An 8 mm steel stem, fixed to a plate that moves 10 mm up and down each way, has to be guided where it passes an aluminium wall 10 mm thick with a 12 mm hole. The plate opens a valve by pulling 40 N at 24 mm to one side of the stem, driven by two springs, one on each side of the stem, that have only 90 N together at that moment, so friction counts. Above the wall is a well 16 mm wide, where the stem's 13 mm head, 12 mm above the wall in mid-stroke, must land softly after 10 mm of fall under 75 N; below it there is 28 mm of room at the top of the stroke. The air is dry, there is no grease, it may reach 100 °C, and 400 are wanted yearly.

Length decides this part. The offset pull tilts the stem, and at a friction of 0.4, which plain PEEK can reach dry on steel, a bush as short as the wall would need 40 x (1 + 2 x 0.4 x 24 / 10) = 117 N, more than the springs have. At 20 mm long it needs 78 N. So the bush runs on 8 mm below the wall.

It is turned from PEEK, which slides dry on steel and takes the head's landing quietly. A flange 15 mm across and 2 mm thick lies in the well and puts the landing face where the 10 mm of fall ends.

The outside is 0.09 mm over the hole for a press fit. As that may slacken when warm, a groove just under the wall, 11.5 mm across and 1.1 mm wide, takes a standard circlip for a 12 mm shaft. The bore is made 8.2 mm, because pressing closes it to about 8.1 mm and the stem still needs play.

CAD program (FreeCAD, mm):

```python
"""Guide bush."""

import FreeCAD as App
import Part
from FreeCAD import Vector

EDGE = 0.5
PLAY = 0.3
CASE_T = 25
WELL_DEPTH = 15
LIP = 2
BUSH_D, BUSH_L, BUSH_BORE, BUSH_FLANGE, PRESS = 12, 18, 8.2, 15, 0.09  # pressing closes the bore to 8.1
CLIP_D = 11.5
CLIP_W = 1.1
CLIP_Z = WELL_DEPTH - CASE_T - PLAY - CLIP_W


def ring(d, hole, length):
    return Part.makeCylinder(d / 2, length).cut(Part.makeCylinder(hole / 2, length))


flange = Part.makeCylinder(BUSH_FLANGE / 2, LIP)
body = Part.makeCylinder((BUSH_D + PRESS) / 2, BUSH_L, Vector(0, 0, -BUSH_L))
body = body.makeChamfer(EDGE, [e for e in body.Edges if abs(e.CenterOfMass.z + BUSH_L) < 0.001])
bush = flange.fuse(body).removeSplitter()
bush = bush.cut(Part.makeCylinder(BUSH_BORE / 2, BUSH_L + LIP + 2, Vector(0, 0, -BUSH_L - 1)))
bush = bush.cut(ring(BUSH_FLANGE, CLIP_D, CLIP_W).translated(Vector(0, 0, CLIP_Z)))

result = bush
Part.show(result)
```
